Background: a wall-climbing robot leans on a jointed tail, so that its upper feet aren't pulled off. This is the middle one of three sections. Distances s run from the tail's root; heights are from its underside.

- Neighbouring sections end at s = 92.25, 21.5 mm wide, and begin again at s = 195.75, 11 mm wide. Leave 3.5 mm free at each joint so that it can flex.
- Flexible straps, 20 × 7 × 1 mm and round-ended, bridge the joints flush with the underside, centred at s = 94 and 194. Each has two 2.4 mm holes, 13 mm apart.
- A 2 mm rod runs through all sections, 12 mm high at s = 0 and 5.2 mm at s = 220. It is laid in from above. Rod and straps are glued to each section that they touch.
- The wall presses on the tail with 0.22 N at s = 260.
- The outline should taper like an animal's tail.
- Keep it light: the whole robot may weigh 500 g.

The load is small. At the front joint, 0.22 N × 166 mm is 37 N mm, which rod and strap share as 37 / 8.6 = 4 N each. Weight therefore decides the shape.

A 1.6 mm plate gives the outline. It narrows in a long arc from 21.5 mm to about 10 mm, then widens slightly to 11 mm. A ridge rises from it to the rod's centreline, so it falls from 9 mm to 6 mm along the section. The rod lies half sunk in a 2.2 mm groove, open at the top.

The ridge is hollow underneath between the strap pockets, with 1.3 mm left below the groove. At each end a pocket 1 mm deep takes half a strap, and a 2.2 mm peg sets its place. The hollow stops short of both pockets, so the straps bear on solid material.

Resin printing makes the hollow and the sloping groove in one piece, with the supports on the wall side.

CAD program (CadQuery, mm):

```python
"""Tail middle."""

import cadquery as cq

GLUE = 0.1
TAIL_T = 1.6
TAIL_GAP = 3.5
TAIL_JOINTS = (94.0, 194.0)
TAIL_WIDTHS = (21.5, 11.0, 11.0)  # at the front, the middle and the rear of the section
TAIL_STRAND_D, TAIL_STRAND_L, TAIL_STRAND_Z = 2.0, 220.0, (12.0, 5.2)
RIDGE_FOOT, RIDGE_SHOULDER, RIDGE_TOP = (8.5, 6.6), 3.5, 3.4
STRAP, STRAP_PEG_D = (20.0, 7.0, 1.0), 2.2


def both_hands(points):
    """A closed outline from its half on the positive side of the second axis."""
    return [*points, *((-a, b) for a, b in reversed(points) if a)]


def strand_height(s):
    return TAIL_STRAND_Z[0] + (TAIL_STRAND_Z[1] - TAIL_STRAND_Z[0]) * s / TAIL_STRAND_L


STRAND_PLANE = cq.Plane(
    origin=(0, 0, TAIL_STRAND_Z[0]),
    xDir=(0, 1, 0),
    normal=(TAIL_STRAND_L, 0, TAIL_STRAND_Z[1] - TAIL_STRAND_Z[0]),
)


def strand_groove():
    width = TAIL_STRAND_D + 2 * GLUE
    return (
        cq.Workplane(STRAND_PLANE)
        .workplane(offset=-1)
        .center(0, 2)
        .slot2D(4 + width, width, 90)
        .extrude(TAIL_STRAND_L + 4)
    )


def strap_pocket(s):
    """Leaves a peg standing on each side of the joint."""
    length, width, thickness = STRAP
    peg = (length - width) / 2
    return (
        cq.Workplane("XY", origin=(s, 0, thickness))
        .slot2D(length + 2 * GLUE, width + 2 * GLUE)
        .pushPoints([(-peg, 0), (peg, 0)])
        .circle(STRAP_PEG_D / 2)
        .extrude(-thickness - 1)
    )


def ridge_outline(s):
    foot = (RIDGE_FOOT[0] + (RIDGE_FOOT[1] - RIDGE_FOOT[0]) * s / TAIL_STRAND_L) / 2
    return both_hands([(foot, TAIL_T - 1), (foot, RIDGE_SHOULDER), (RIDGE_TOP / 2, strand_height(s))])


def hollow_outline(s):
    return both_hands([(2.3, -0.1), (2.1, RIDGE_SHOULDER - 0.5), (0.6, strand_height(s) - 2.4)])


def loft_along(outline, start, end):
    return (
        cq.Workplane("YZ", origin=(start, 0, 0))
        .polyline(outline(start))
        .close()
        .workplane(offset=end - start)
        .polyline(outline(end))
        .close()
        .loft(ruled=True)
    )


def make_tail_middle():
    """A waisted plate with a ridge that carries the strand."""
    start = TAIL_JOINTS[0] + TAIL_GAP / 2
    end = TAIL_JOINTS[1] - TAIL_GAP / 2
    front, middle, rear = (w / 2 for w in TAIL_WIDTHS)
    waist = start + 0.6 * (end - start)
    part = (
        cq.Workplane("XY")
        .moveTo(start, front)
        .threePointArc((waist, middle), (end, rear))
        .lineTo(end, -rear)
        .threePointArc((waist, -middle), (start, -front))
        .close()
        .extrude(TAIL_T)
    )
    part = part.union(loft_along(ridge_outline, start, end))
    # the ridge is hollow underneath
    part = part.cut(loft_along(hollow_outline, start + STRAP[0] / 2, end - STRAP[0] / 2))
    part = part.cut(strand_groove())
    for s in TAIL_JOINTS:
        part = part.cut(strap_pocket(s))
    return part


result = make_tail_middle()
```
